- Main casting mass of a small spinner lure: 3.2 to 4 g, in at most 16 mm of length.
- Datum: its rear face, on the centreline.
- Two 0.8 mm wires lie side by side through its whole length, 1.61 mm across both.
- Rear: a 6.2 mm ball, its centre 2.1 mm behind the face and its flat front end reaching 0.6 mm inside, must nest and centre there.
- Front: one wire's end is wrapped half a turn round the other and lies on the front face, which must support it.
- A blade folds back over the body, so keep the diameter to 8 mm.
- The surface should break up the light.
- Wet, in fresh water.
- 300,000 a year, with no second set-up for cutting.

Mass in a short length calls for a dense metal that cuts quickly, so this is free-cutting brass C360, turned from bar, tumbled and lacquered. At 7.0 mm across and 14 mm long it holds about 420 mm³, or 3.6 g. Steel would be bulkier and would rust.

A plain 1.8 mm bore clears the wire pair by 0.19 mm and is under 8 diameters deep, which is easy drilling. The rear has a 90 degree seat, 4.6 mm wide, that touches the ball just inside its rim.

The front slopes down to a flat 3.0 mm across. That leaves a ring 0.6 mm wide round the bore for the wrapped wire to lie on.

Five grooves, 0.7 mm wide and 0.65 mm deep, break up the reflection and cost about 0.4 g. Their edges are chamfered 0.15 mm.

Everything is cut in one set-up with the seat outward. The parting blade forms the sloped nose as it cuts the piece free.

The model, in CadQuery:

```python
"""Weight."""

import cadquery as cq

TWIN_BORE = 1.8
WEIGHT_D = 7.0
WEIGHT_L = 14.0
WEIGHT_NOSE_D, WEIGHT_NOSE_L, WEIGHT_CHAMFER, EDGE = 3.0, 1.4, 0.3, 0.15
GROOVES, GROOVE_Z, GROOVE_PITCH, GROOVE_W, GROOVE_D = 5, 3.4, 1.75, 0.7, 5.7
SEAT_D = 4.6  # 90 degree seat for the 6.2 mm ball

r, bore = WEIGHT_D / 2, TWIN_BORE / 2

section = [(SEAT_D / 2, 0), (r - WEIGHT_CHAMFER, 0), (r, WEIGHT_CHAMFER)]
for k in range(GROOVES):
    z = GROOVE_Z + k * GROOVE_PITCH
    low, high = z - GROOVE_W / 2, z + GROOVE_W / 2
    section += [
        (r, low - EDGE),
        (r - EDGE, low),
        (GROOVE_D / 2, low),
        (GROOVE_D / 2, high),
        (r - EDGE, high),
        (r, high + EDGE),
    ]
section += [
    (r, WEIGHT_L - WEIGHT_NOSE_L),
    (WEIGHT_NOSE_D / 2, WEIGHT_L),
    (bore, WEIGHT_L),
    (bore, SEAT_D / 2 - bore),
]

weight = cq.Workplane("XZ").polyline(section).close().revolve(360, (0, 0), (0, 1))

result = weight
```
